A holding brake squeezes this turning part between two steel plates to lock a motor shaft. It carries the friction linings and passes their torque to a toothed hub.

- Linings: one bonded on each side, 60 mm inside and 88 mm outside.
- Hub: twelve straight-flanked teeth, radius 15.5 mm at the root and 18.5 mm at the tip, 5.6 mm wide at the root and 3.4 mm at the tip. Full teeth are 8.3 mm long.
- It must slide freely along the hub by up to 0.3 mm, with little backlash.
- Fixed posts with shims reach in to radius 44.5 mm.
- Torque: 11.8 N m, both ways, mostly at standstill.
- Dry, with lining dust.
- 20,000 a year.

A flat disc of S235, stamped from 3 mm sheet, is enough. The torque puts 11.8 / 0.017 / 12 = 58 N on each tooth. Spread over 3 mm of thickness and 2.9 mm of tooth height, that is under 7 MPa.

The rim is 88 mm, flush with the linings, and clears the posts by 0.5 mm. The steel runs unbroken from the linings' outer edge to the hub, so they are backed over their full width.

The toothed hole decides the backlash. A punched edge is part sheared and part torn, so the spline is broached after stamping. It follows the hub's teeth with about 0.04 mm at each flank. The disc then slides, and the shaft turns about 0.3° between flanks.

CAD program (FreeCAD, mm):

```python
"""Brake disc."""

import FreeCAD as App
import Part
from FreeCAD import Vector

DISC_T = 3
DISC_D = 88
SPLINES, SPLINE_ROOT_R, SPLINE_TIP_R, SPLINE_HALF, SPLINE_PLAY = 12, 15.5, 18.5, (2.8, 1.7), 0.04  # the play gives 0.3 degrees of backlash between disc and hub


def spline_outline(play=0, teeth=(SPLINE_ROOT_R, SPLINE_TIP_R, SPLINE_HALF)):
    """Straight-flanked teeth of the brake hub; with play, the hole in the disc."""
    root, tip = [(r + 3 * play, half) for r, half in zip(teeth[:2], teeth[2])]
    tooth = (root[0], -root[1]), (tip[0], -tip[1]), tip, root
    return [
        App.Rotation(Vector(0, 0, 1), 360 / SPLINES * k).multVec(Vector(x, y, 0))
        for k in range(SPLINES)
        for x, y in tooth
    ]


points = spline_outline(SPLINE_PLAY)
hole = Part.Face(Part.makePolygon(points + points[:1])).extrude(Vector(0, 0, DISC_T))
disc = Part.makeCylinder(DISC_D / 2, DISC_T).cut(hole)

result = disc
Part.show(result)
```
